- Compound gear in a toy servo's train, free on a fixed 1.4 mm steel pin. Datum: its lower thrust face, z = 0.
- Driven 28:9 by a 9-tooth pinion, module 0.4, 20 degrees, shift +0.35, centre 7.7 mm, z -0.33 to 3.22.
- Drives a 23-tooth wheel, module 0.5, shift +0.53, centre 8.65 mm, z 3.22 to 7.52, at 2.3:1.
- Another wheel turns below, top at z -0.33. Wheels must pass 0.45 mm apart.
- The thrust face runs on the gear below it on the same pin: a 10-tooth pinion 3.8 mm across, top at z -0.03.
- A fixed post stands 6.56 mm from the axis, up to z 3.1.
- A fixed 2.8 mm socket holds the pin's upper end and reaches down to z 6.87; allow 0.15 mm of end float.
- Torque at stall: 0.12 N m in; the driven wheel delivers 0.245 N m.
- Greased, dry dust. 200,000 a year.

The two meshes fix the tooth counts: 28 below, 10 above. I mould both in one piece of acetal, so the torque passes from wheel to pinion without a joint, and the gear turns straight on the steel pin with 0.03 mm of play.

The wheel is 12.3 mm across and clears the post by 0.4 mm. It runs from z 0.12 to 2.77: 0.45 mm above the wheel below and 0.45 mm under the driven one. That leaves a 2.65 mm face for about 21 N.

The pinion reaches z 7.52 to cover the driven wheel's whole face, which carries 245 / 6.03 = 41 N. The socket would hit it, so its top has a well 3.1 mm wide and 0.8 mm deep. This gives the end float and still leaves 0.5 mm of plastic under the tooth roots.

A 3.2 mm hub takes the thrust, and a recess round it hides the gate marks.

The model, in build123d:

```python
"""Third gear."""

import math
from build123d import *

BRIDGE_Z = 18.05
STAGES = (
    (0.3, 8, 41, -0.3, 0.9),
    (0.3, 10, 41, -0.35, 1.3),
    (0.4, 9, 28, 0.4, 2.65),
    (0.5, 10, 23, 0.53, 4.3),
)
PRESSURE_ANGLE, PINION_SHIFTS = 20, (0.3, 0.35, 0.35, 0.35)
MESH_WAYS = (0, 180, 0, 0)  # the direction from each pinion to its wheel
PINION_FLANKS, WHEEL_FLANK = (1.7, 1.65, 1.7, 1.75), 1.85  # a full-round root starts so many modules under the tip
MIDDLE_PIN_D = 1.4
BORE_PLAY = 0.03
PIN_CHAMFER = 0.1
THRUST = 0.12
GREASE = 0.03
WHEEL_GAP = 0.45
UNDERSIDES = (
    (3.0, 7.0, 0.3, 5.0),
    (2.6, 9.6, 0.5, 8.2),
    (3.2, 8.2, 0.3, 5.7),
)
GEAR_2_RIM = UNDERSIDES[1][2]  # the second gear runs on a fixed bridge; its rim hangs this far below its web
GEAR_2_Z = BRIDGE_Z + GREASE
GEAR_3_Z = GEAR_2_Z - GEAR_2_RIM + STAGES[1][4] + WHEEL_GAP
WHEEL_Z = GEAR_3_Z + THRUST + STAGES[2][4] + WHEEL_GAP
WHEEL_TOP_Z = WHEEL_Z + STAGES[3][4]
GEAR_3_HEIGHT = WHEEL_TOP_Z - GEAR_3_Z
GEAR_3_WELL_D, GEAR_3_WELL = 3.1, 0.8  # the cover's socket reaches into the pinion
UP = (Align.CENTER, Align.CENTER, Align.MIN)
DOWN = (Align.CENTER, Align.CENTER, Align.MAX)


def level(z):
    return Plane.XY.offset(z)


def polar(r, angle):
    return r * math.cos(math.radians(angle)), r * math.sin(math.radians(angle))


def tip_radius(module, teeth, shift):
    return module * (teeth / 2 + 1 + shift)


def gear_plan(module, teeth, shift, flank, turn):
    """Involute teeth with full-round roots; the first tooth points along x, turned by turn."""
    pressure = math.radians(PRESSURE_ANGLE)
    base = module * teeth / 2 * math.cos(pressure)
    tip = tip_radius(module, teeth, shift)
    foot = tip - flank * module
    start = max(base, foot)
    pitch = 360 / teeth

    def half_tooth(r):
        roll = math.acos(min(base / r, 1))
        return math.degrees((math.pi / 2 + 2 * shift * math.tan(pressure)) / teeth + math.tan(pressure) - pressure - math.tan(roll) + roll)

    radii = [start + (tip - start) * f for f in (0, 0.1, 0.3, 0.6, 1)]
    lean = math.degrees(math.acos(base / start))
    with BuildSketch(mode=Mode.PRIVATE) as plan:
        with BuildLine():
            for k in range(teeth):
                a = turn + k * pitch
                for side in (-1, 1):
                    Spline([polar(r, a + side * half_tooth(r)) for r in radii])
                    if start > foot:
                        Line(polar(foot, a + side * half_tooth(start)), polar(start, a + side * half_tooth(start)))
                ThreePointArc(polar(tip, a - half_tooth(tip)), polar(tip, a), polar(tip, a + half_tooth(tip)))
                TangentArc(polar(foot, a + half_tooth(start)), polar(foot, a + pitch - half_tooth(start)), tangent=polar(-1, a + half_tooth(start) - lean))
        make_face()
    return plan.sketch


def pinion_plan(stage):
    module, teeth = STAGES[stage][:2]
    return gear_plan(module, teeth, PINION_SHIFTS[stage], PINION_FLANKS[stage], MESH_WAYS[stage])


def wheel_plan(stage):
    """A gap faces the pinion's tooth."""
    module, _, teeth, shift, _ = STAGES[stage]
    return gear_plan(module, teeth, shift, WHEEL_FLANK, MESH_WAYS[stage] + 180 + 180 / teeth)


def compound_gear(stage, height, pin_d, hang=0):
    """The wheel of one stage under the pinion of the next. Its thrust hub stands on z = 0, in a recess that keeps the gates clear"""
    face, underside, bore = STAGES[stage][4], THRUST - hang, (pin_d + BORE_PLAY) / 2
    hub_d, recess_d, recess, _ = UNDERSIDES[stage]
    with BuildPart(mode=Mode.PRIVATE) as gear:
        with BuildSketch(level(underside)):
            add(wheel_plan(stage))
        extrude(amount=face)
        with Locations((0, 0, underside)):
            Cylinder(recess_d / 2, recess, align=UP, mode=Mode.SUBTRACT)
        Cylinder(hub_d / 2, underside + recess, align=UP)
        with BuildSketch(level(underside + face)):
            add(pinion_plan(stage + 1))
        extrude(amount=height - underside - face)
        Cylinder(bore, height, align=UP, mode=Mode.SUBTRACT)
        Cone(bore + PIN_CHAMFER, bore, PIN_CHAMFER, align=UP, mode=Mode.SUBTRACT)
    return gear.part


with BuildPart() as gear:
    add(compound_gear(2, GEAR_3_HEIGHT, MIDDLE_PIN_D))
    with Locations((0, 0, GEAR_3_HEIGHT)):
        Cylinder(GEAR_3_WELL_D / 2, GEAR_3_WELL, align=DOWN, mode=Mode.SUBTRACT)

result = gear.part
```
